The deck covers the flat top of a floating pool robot, frames its hinged lid and gives the bow a handle by which the loaded robot is hauled out, with 85 N toward the bow. From the middle of the hull's top (x to starboard, y to the bow, z up), the hull offers screw holes from below at (±108, 238), (±108, 270) and (±114, -257.5), and bosses for screws from above at (±123, -148) and (±123, 105); under the handle it has an opening for the hand, 145 x 35 mm from y = 244.5 to 279.8, and on each side a 3 mm sensor lead runs along it and in under the lid at y = -205; the lid fills 254 x 464 mm from y = -238 to 226, turns on 3 x 40 mm pins at x = ±70, y = -250, z = 24, with knuckles 29.5 wide, and a keeper screwed on at z = 17.5, 24 mm to each side of each pin's middle, shuts the pins in from below and from ahead. A 6 mm lamp stands at (-105, -262), everything sits in sun and splashing pool water, and 20,000 are needed a year.

Sun and chlorine point to ASA, and a large shell with this many seats to injection moulding. The skin is 2.5 mm thick, but only 1.5 at the thinnest over the hinge pins' seats.

The handle is a hole through the bow, about 145 x 36 mm at its throat and flared upward to ease the fingers' way in. The flare alone leaves sharp edges under the hand: one of little over 100 degrees at the hole's rim on the bar, and one of about 90 at the deck's front. So the rim has a 1.5 mm radius all round, and the front edge has one along the whole handle, which runs out toward the corners. A 2.5 mm collar runs down round the hole and makes the bar ahead of it an angle, open below and toward the bow, where the hull's own wall stands under the skin without being joined to it. With all 85 N in the middle of the hole's 146 mm, the bar sees 3.1 N m and bends at about 21 MPa, under half of ASA's strength. The four bow screws stand beside it and share the 85 N, 21 N of shear each.

The pins slide into their seats from ahead, under the skin, so the lid can be hooked in half open before the keepers go on. Cheeks beside each knuckle stop the pins' ends from behind, and the keepers carry them. A thin wall round most of the lid's opening stands on the hull. Two ears on each side reach in under the lid, where their screws are hidden.

The part in CadQuery (millimetres):

```python
"""Deck. Here z counts from the robot's keels, so the hull's top lies at z = 152."""

import math
import cadquery as cq

WALL = 2.5
THIN = 2
DRAFT, RIB_DRAFT, PIN_DRAFT = 1, 0.7, 0.6
PILOT = 2.4
PILOT_DEEP = 21
CLEAR = 3.3
BOSS = 6.2
LEAD_D = 3  # sheathed leads
HULL_TOP = 152
DECK_SCREWS = [(108, 238), (108, 270)]  # from below, at the bow
EAR_X, EAR_Y, EAR_W = 123, (-148, 105), 10  # the deck's ears, screwed from above under the lid
LUG_SCREW = (114, -257.5)  # from below, at the stern
LEAD_NOTCH_Y = -205
DECK_PLAN = [[(0, -274), (70, -276.5), (124, -283)], [(124, -283), (131, -282)], [(131, -282), (143.5, -240), (153, -188), (160, -142)],
             [(160, -142), (155.5, -40), (150, 70)], [(150, 70), (152.5, 97), (167, 133), (176.5, 168), (179, 202), (177.5, 228), (171, 247), (160, 262), (140, 275), (119, 282)],
             [(119, 282), (76, 293), (39, 299), (0, 301)]]
TRIM = [(119, 173), (140, 165), (160, 150), (172, 138), (186, 119)]  # x, z: the deck's sloping sides
PANEL_X = 105.5
PANEL_Y = (-227, 175)
PANEL_Z = (181, 167)
ARCH_Y, ARCH_TOP, ARCH_EDGE, NOSE_TOP, STERN_TOP = 184, 190, 176.5, 184.5, 175.5
LID_X = 127
LID_AFT = -238
LID_FORE = 226
LID_GAP = 1.2
LID_PLAN = [[(0, LID_AFT), (101, LID_AFT)], [(101, LID_AFT), (119.4, -230.4), (LID_X, -212)], [(LID_X, -212), (LID_X, 186)],
            [(LID_X, 186), (121, 203), (104, 212.5)], [(104, 212.5), (50, 222.5), (0, LID_FORE)]]
HINGE_X = 70
HINGE_W = 29.5
HINGE_Y = -250
HINGE_Z = 176
HINGE_NOTCH = -257.5
HINGE_PIN_D = 3
HINGE_PIN_L = 40
CHEEK_T = 3
KEEPER_Z = 169.5
KEEPER_SPAN = 48
LAMP_AT, LAMP_Z, LAMP_D = (-105, -262), 179, 6
HANDLE_HOLE = [[(0, 244), (35, 243.6), (66, 242.5)], [(66, 242.5), (71.5, 244.5), (73, 250)], [(73, 250), (68, 270)],
               [(68, 270), (65.5, 274), (61, 276.2)], [(61, 276.2), (30, 279.3), (0, 280.3)]]
HANDLE_MOUTH = [[(0, 232), (38, 231), (74, 228)], [(74, 228), (84, 230.5), (87, 239)], [(87, 239), (79, 271)],
                [(79, 271), (75, 278), (67, 281)], [(67, 281), (33, 284.3), (0, 285.5)]]
HANDLE_FLARE = [(146, -0.12), (158, 0.04), (170, 0.26), (182, 0.64), (194, 1.25)]  # z, share of the way from hole to mouth
HAND_R = 1.5  # rounds the edges that meet the hand


def slope(degrees):
    return math.tan(math.radians(degrees))


def steps(first, last, count):
    return [first + (last - first) * k / count for k in range(count + 1)]


def spread(count, pitch):
    return [(k - (count - 1) / 2) * pitch for k in range(count)]


def mirrored(spots):
    """The spots, and the same to port."""
    return [(s * x, *rest) for x, *rest in spots for s in ((1, -1) if x else (1,))]


def mix(a, b, share):
    return [tuple(u + (v - u) * share for u, v in zip(p, q)) for p, q in zip(a, b)]


def polygon(points):
    return [[a, b] for a, b in zip(points, points[1:] + points[:1])]


def closed(runs):
    """The runs, with a line across each gap between them."""
    return [r for a, b in zip(runs, runs[1:] + runs[:1]) for r in ([a] if a[-1] == b[0] else [a, [a[-1], b[0]]]) if len(r) > 1]


def both_sides(half):
    """The closed outline of which half is the side at +x."""
    runs = half + [[(-x, y) for x, y in run[::-1]] for run in half[::-1]]
    for k in (len(half) - 1, -1):
        a, b = runs[k], runs[k + 1]
        if a[-1][0] == 0:
            runs[k], runs[k + 1] = ([a[0], b[-1]] if len(a) == 2 else a + b[1:]), None
    return closed([run for run in runs if run])


def rounded(x0, x1, y0, y1, r=0.0):
    """A rectangle with round corners; r of half its width makes a slot."""
    if not r:
        return polygon([(x0, y0), (x1, y0), (x1, y1), (x0, y1)])
    centres = [(x1 - r, y0 + r), (x1 - r, y1 - r), (x0 + r, y1 - r), (x0 + r, y0 + r)]
    on = lambda c, a: (round(c[0] + r * math.cos(math.radians(a)), 9), round(c[1] + r * math.sin(math.radians(a)), 9))
    return closed([[on(c, 90 * k + a) for a in (-90, -45, 0)] for k, c in enumerate(centres)])


def edge(run):
    """A line through two points, an arc through three, a spline through more."""
    if len(run) == 2:
        return cq.Edge.makeLine(*run)
    return cq.Edge.makeThreePointArc(*run) if len(run) == 3 else cq.Edge.makeSpline(run)


def tangents(run):
    """The edge's direction at each of its points."""
    if len(run) == 3:
        pull = lambda p, q: (q - p) * (1 / (q - p).dot(q - p))
        return [(pull(run[k], run[(k + 1) % 3]) - pull(run[k], run[(k + 2) % 3])).normalized() for k in range(3)]
    along = [0.0]  # lines and splines are parametrised by the chords' length
    for p, q in zip(run, run[1:]):
        along.append(along[-1] + (q - p).Length)
    curve = edge(run)
    return [curve.tangentAt(u, mode="parameter") for u in along]


def wire(runs, plane, inset=0.0):
    """The outline, counter-clockwise on the plane, moved inward by inset."""
    runs = moved = [[cq.Vector(p) for p in run] for run in runs]
    if inset:
        normals = [[cq.Vector(-t.y, t.x, 0) for t in tangents(run)] for run in runs]
        moved = [[p + n * inset for p, n in zip(run, ns)] for run, ns in zip(runs, normals)]
        for k, run in enumerate(runs):
            a, b = normals[k - 1][-1], normals[k][0]
            moved[k - 1][-1] = moved[k][0] = run[0] + (a + b) * (inset / (1 + a.dot(b)))
    return cq.Wire.assembleEdges([edge([plane.toWorldCoords(p) for p in run]) for run in moved])


def level(z):
    return cq.Plane.named("XY", (0, 0, z))


def station(y):
    return cq.Plane.named("XZ", (0, y, 0))


def abeam(x):
    return cq.Plane.named("YZ", (x, 0, 0))


def prism(runs, start, end, draft=0.0, inset=0.0, on=level):
    """The outline drawn from start to end, narrowing by the draft."""
    first = wire(runs, on(start), inset)
    if not draft:
        return cq.Solid.extrudeLinear(first, [], on(end).origin - on(start).origin)
    return cq.Solid.makeLoft([first, wire(runs, on(end), inset + abs(end - start) * slope(draft))], True)


def block(x0, x1, y0, y1, z0, z1):
    return cq.Solid.makeBox(abs(x1 - x0), abs(y1 - y0), abs(z1 - z0), cq.Vector(min(x0, x1), min(y0, y1), min(z0, z1)))


def rod(x, y, start, end, d, draft=0.0):
    """A round post, d across at start, narrowing by the draft."""
    base, way = cq.Vector(x, y, start), cq.Vector(0, 0, math.copysign(1, end - start))
    high = abs(end - start)
    return cq.Solid.makeCone(d / 2, d / 2 - high * slope(draft), high, base, way) if draft else cq.Solid.makeCylinder(d / 2, high, base, way)


def boss(x, y, tip, root):
    return rod(x, y, tip, root, BOSS, -RIB_DRAFT)


def pilot(x, y, mouth, end):
    """A screw's pilot hole, with a lead-in."""
    to = lambda depth: mouth + math.copysign(min(depth, abs(end - mouth)), end - mouth)
    return rod(x, y, mouth, to(PILOT_DEEP), PILOT, PIN_DRAFT).fuse(rod(x, y, mouth, to(0.6), PILOT + 0.8, 40))


def to_port(shape):
    return shape.mirror("YZ")


def pair(*shapes):
    return [s for shape in shapes for s in (shape, to_port(shape))]


def group(shapes):
    return cq.Workplane().newObject(shapes)


def ears():
    return [(EAR_X, y) for y in EAR_Y]


def deck_top(inset=0.0):
    """All that lies under the top of deck and lid: flat at the stern, sunk along the lid's solar panel, arched at the bow."""
    def at(y, middle, edge, ridge=PANEL_X + 0.5):
        crown = [(ridge * u, middle - (middle - edge) * u * u) for u in (1, 0.5, 0, -0.5, -1)]
        runs = [[(TRIM[-1][0], 90)], TRIM[::-1], crown, [(-x, z) for x, z in TRIM], [(-TRIM[-1][0], 90)]]
        return wire(closed(runs), station(y), inset)
    aft, fore = PANEL_Z
    return cq.Solid.makeLoft([at(-290, STERN_TOP, STERN_TOP - 1.5, 116), at(LID_AFT + 2, aft, aft), at(PANEL_Y[0] - 1, aft, aft),
                              at(PANEL_Y[1] + 0.5 + 0.7 * inset, fore, fore), at(ARCH_Y + 0.7 * inset, ARCH_TOP, ARCH_EDGE), at(312, NOSE_TOP, ARCH_EDGE - 1.5)], True)


def handle_hole(grow=0.0):
    """The hand's way through the bow: a flared mouth over a throat."""
    at = lambda share: [mix(a, b, share) for a, b in zip(both_sides(HANDLE_HOLE), both_sides(HANDLE_MOUTH))]
    return cq.Solid.makeLoft([wire(at(share), level(z), -grow) for z, share in HANDLE_FLARE])


def bow_z(x, y):
    """The height of the deck's top ahead of the lid."""
    share = (y - ARCH_Y) / (312 - ARCH_Y)
    middle, edge = ARCH_TOP + (NOSE_TOP - ARCH_TOP) * share, ARCH_EDGE - 1.5 * share
    return middle - (middle - edge) * (x / (PANEL_X + 0.5)) ** 2


def hand_round():
    """A rounded edge's section, from just over the top to just clear of the side: how far in from the side, and down from the top."""
    arc = [(HAND_R * (1 - math.sin(a)), HAND_R * (1 - math.cos(a))) for a in map(math.radians, (15, 35, 55, 75))]
    return [(HAND_R + 0.8, -0.2), *arc, (-0.2, HAND_R + 0.8)]


def handle_blend():
    """Rounds the rim of the handle's hole, in narrow flats."""
    (z0, a), (z1, b), (z2, c) = HANDLE_FLARE[-3:]

    def on_wall(p, q, height):
        share = b
        for _ in range(6):
            x, y = (u + (v - u) * share for u, v in zip(p, q))
            t = (height(x, y) - z1) / (z2 - z1)
            share = b + t * (c - a) / 2 + t * t * (a - 2 * b + c) / 2
        return x, y

    def at(grow, height):
        half = [[on_wall(p, q, height) for p, q in zip(*runs)] for runs in zip(HANDLE_HOLE, HANDLE_MOUTH)]
        edges = wire(both_sides(half), level(0), -grow).Edges()
        return cq.Wire.assembleEdges([cq.Edge.makeSpline([cq.Vector(p.x, p.y, height(p.x, p.y)) for p in e.positions(steps(0, 1, 8))]) for e in edges])
    rings = [at(grow, lambda x, y: bow_z(x, y) - deep) for grow, deep in hand_round()]
    return cq.Solid.makeLoft([at(HAND_R + 0.8, lambda x, y: 195), *rings, at(-1.5, lambda x, y: 175)], True)


def front_blend():
    """Rounds the deck's front edge along the handle, and runs out to each side."""
    front = max(wire(both_sides(DECK_PLAN), level(0), -0.8).Edges(), key=lambda e: e.Center().y)

    def at(s):
        p, out = front.positionAt(0.5 + 0.43 * s), s ** 16
        y = p.y - (bow_z(p.x, p.y) - 110) * slope(DRAFT)
        curve = [(y - into + out, bow_z(p.x, y - into) - deep + out) for into, deep in hand_round()]
        return wire(closed([curve, [(y + 5, bow_z(p.x, y) + 5)]]), abeam(p.x))
    return cq.Solid.makeLoft([at(s) for s in steps(-1, 1, 20)])


def ceiling(room, x, y):
    upright = cq.Edge.makeLine(cq.Vector(x, y, HULL_TOP), cq.Vector(x, y, 200))
    return max(v.Z for v in upright.intersect(room).Vertices())


def keeper_screws():
    return mirrored([(HINGE_X + dx, HINGE_Y) for dx in spread(2, KEEPER_SPAN)])


opening = both_sides(LID_PLAN)
flange = prism(opening, HULL_TOP, 195, -RIB_DRAFT, -LID_GAP - THIN + 0.1).intersect(block(-140, 140, -260, 170, HULL_TOP, 195))
collar = handle_hole(WALL).intersect(block(-100, 100, 200, 300, HULL_TOP, 200))
cheeks = [prism(rounded(x - CHEEK_T / 2, x + CHEEK_T / 2, HINGE_NOTCH, HINGE_Y - 1), KEEPER_Z, 185, -RIB_DRAFT)
          for x, in mirrored([(HINGE_X + dx,) for dx in spread(2, HINGE_W + 1.2 + CHEEK_T)])]
stop = prism(rounded(HINGE_X - HINGE_PIN_L / 2, HINGE_X + HINGE_PIN_L / 2, HINGE_NOTCH - THIN - 0.3, HINGE_NOTCH + 0.8), KEEPER_Z, 185, -RIB_DRAFT)  # stiffens the edge that stops the lid, should the cords that hold it open give way
screws = [(x, y, HULL_TOP) for x, y in mirrored(DECK_SCREWS + [LUG_SCREW])] + [(x, y, KEEPER_Z) for x, y in keeper_screws()]
room, reach, seat = deck_top(WALL), HINGE_PIN_L / 2 + 0.4, HINGE_PIN_D / 2 + 0.1
pin_way = prism(rounded(HINGE_X - reach, HINGE_X + reach, HINGE_Y - seat, LID_AFT + 2), HINGE_Z + seat, 145, -RIB_DRAFT)  # the lid's pins slide in from ahead
hinge_notch = prism(rounded(HINGE_X - HINGE_W / 2 - 0.4, HINGE_X + HINGE_W / 2 + 0.4, HINGE_NOTCH, LID_AFT + 2), 145, 190, RIB_DRAFT, -0.4)
lead_notch = prism(rounded(LID_X - 1, LID_X + 6, LEAD_NOTCH_Y - 3, LEAD_NOTCH_Y + 3), HULL_TOP + LEAD_D + 1, 145, -3)

deck = (
    cq.Workplane(obj=deck_top())
    .intersect(prism(both_sides(DECK_PLAN), 110, 195, DRAFT, -0.8))
    .cut(group([room.cut(flange, collar, *cheeks, *pair(stop), *(boss(x, y, z, 195) for x, y, z in screws), rod(*LAMP_AT, LAMP_Z - 8, 185, LAMP_D + 3.5, -DRAFT))]))
    .union(rod(*LAMP_AT, LAMP_Z, LAMP_Z - 3, LAMP_D + 2, -20))
    .cut(group([prism(opening, 145, 195, RIB_DRAFT, -LID_GAP - 0.5), handle_hole(), rod(*LAMP_AT, 160, 185, LAMP_D + 0.1)]))
    .cut(group(pair(hinge_notch, pin_way, lead_notch)))
    .cut(group([pilot(x, y, z, ceiling(room, x, y) + 0.3) for x, y, z in screws]))
    .cut(handle_blend())
    .cut(front_blend())
)
for x, y in ears():
    root = LID_X + LID_GAP
    pad = prism(polygon([(root - 0.1, HULL_TOP), (root + 1, HULL_TOP), (root + 1, 180), (root + 0.2, 180)]), y - EAR_W / 2 - 2, y + EAR_W / 2 + 2, on=station).intersect(deck_top(0.3))
    ear = prism(rounded(x - 4.5, root + 1, y - EAR_W / 2, y + EAR_W / 2), HULL_TOP, HULL_TOP + THIN).cut(rod(x, y, HULL_TOP, HULL_TOP + THIN, CLEAR))
    deck = deck.union(group(pair(pad, ear)))

result = deck
```
